Two million of these a year cover a round, single-use culture dish, keeping dust out while incubator gas gets in. Take the dish's rim as the datum. The rim is 142.4 mm across outside, flat on top between radii 70.5 and 70.9 mm; a ledge 149 mm across lies 8.6 mm below it. To swap with other lids, this one must be 2 to 4 mm wider inside than the rim and 6 to 10.5 mm high. It has to lift off with 0.5 N or less. Stacked dishes press on top with 8 N through a foot ring 139.6 mm across and 1.2 mm high, and mustn't slide off. Users must be able to turn it back to an arrow under the dish's floor, 64 mm from the axis. Light for viewing comes through it, in damp air at 4 to 37 °C.

Light has to pass through and the lid must be light to lift, so it is a clear polystyrene moulding with a 1.1 mm top. It weighs about 25 g and lifts with 0.25 N, because nothing grips the dish.

Three pads under the ceiling hold it 0.4 mm off the rim: three all touch, even on a rim that isn't quite flat, and the slit between them lets gas through. The bore is 144.8 mm, so the lid can slide 1.2 mm each way. The pads' flats run from radius 68.6 to 72.3 mm and stay on the rim throughout.

The skirt reaches 8.1 mm below the rim, so dust would have to rise to get in, and stops 0.5 mm above the ledge. Its 1.5 degrees of draft frees it from the core.

On top, a 0.9 mm ring surrounds the foot above with 0.6 mm of play and, being lower, carries no weight. A raised arrow matches the one on the dish.

The model, in CadQuery:

```python
"""Lid. Origin: the middle of the skirt's open edge."""

import math
import cadquery as cq

WALL = 1.1  # lid top and skirt
EDGE_R = 0.3
CORNER_R = 0.5
BEAD_R = 0.2  # stacking ring
BEAD_DRAFT = 5.0
FOOT_D = 139.6
LID_BORE = 144.8
LID_H = 9.6
LID_DRAFT = 1.5
STEPS = 2  # fine lines round the skirt, each a step outward toward its edge
STEP_W = 0.15
STEP_PITCH = 3.0
STACK_PLAY = 0.5
STACK_W = 0.9
STACK_H = 0.9
CAMS = 3
CAM_W = 2.6
CAM_L = 5.0  # spans the rim wherever the lid lies within its side play
CAM_DRAFT = 60  # gentle flanks leave no notch
VENT = 0.4
ARROW_Y = 64.0  # one arrow on the lid, one under the floor
ARROW_L = 6.0
ARROW_W = 3.0
ARROW_H = 0.15
CEILING_Z = LID_H - WALL


def lean(height, angle):
    return height * math.tan(math.radians(angle))


def skirt_r(z):
    """Outside radius of the lid's skirt at height z, without its steps."""
    return LID_BORE / 2 + WALL + lean(CEILING_Z - z, LID_DRAFT)


LID_D = 2 * (skirt_r(0) + STEPS * STEP_W)


def corners(*points):
    return lambda v: any(math.dist(v.toTuple(), (r, z, 0)) < 1e-5 for r, z in points)


def bead(r, z, width, height):
    """Section of a stacking ring from radius r outward; a negative height hangs it under z."""
    side = lean(abs(height), BEAD_DRAFT)
    return [(r, z), (r + side, z + height), (r + width - side, z + height), (r + width, z)]


def arrow(z):
    """Orientation arrow at height z, pointing to the back."""
    length = math.sqrt(ARROW_L**2 - (ARROW_W / 2) ** 2)
    base = ARROW_Y - length / 3  # ARROW_Y is the centroid
    return (
        cq.Workplane("XY", origin=(0, 0, z))
        .polyline([(-ARROW_W / 2, base), (ARROW_W / 2, base), (0, base + length)])
        .close()
    )


ceiling = (LID_BORE / 2, CEILING_Z)
mouth = [(skirt_r(0) - WALL, 0), (LID_D / 2, 0)]
shoulder = (skirt_r(LID_H), LID_H)
steps = []
for n in range(STEPS):
    z, proud = (n + 1) * STEP_PITCH, (STEPS - n) * STEP_W
    steps += [(skirt_r(z) + proud, z), (skirt_r(z) + proud - STEP_W, z + STEP_W)]
ring = bead(FOOT_D / 2 + STACK_PLAY, LID_H, STACK_W, STACK_H)[::-1]
cams = (
    cq.Workplane("XY", origin=(0, 0, CEILING_Z))
    .polarArray((LID_BORE + WALL - CAM_L) / 2, 90, 360, CAMS)
    .slot2D(CAM_L, CAM_W)
    .extrude(-VENT, taper=CAM_DRAFT)
)
outline = [(0, CEILING_Z), ceiling, *mouth, *steps, shoulder, *ring, (0, LID_H)]
section = (
    cq.Sketch()
    .polygon([*outline, outline[0]])
    .vertices()
    .filter(corners(ceiling, shoulder))
    .fillet(CORNER_R)
    .reset()
    .vertices()
    .filter(corners(*mouth, *steps[1::2]))
    .fillet(EDGE_R)
    .reset()
    .vertices()
    .filter(corners(*ring))
    .fillet(BEAD_R)
    .reset()
)
lid = (
    cq.Workplane("XZ")
    .placeSketch(section)
    .revolve(360, (0, 0, 0), (0, 1, 0))
    .union(arrow(LID_H).extrude(ARROW_H, taper=BEAD_DRAFT))
    .union(cams)
)

result = lid
```
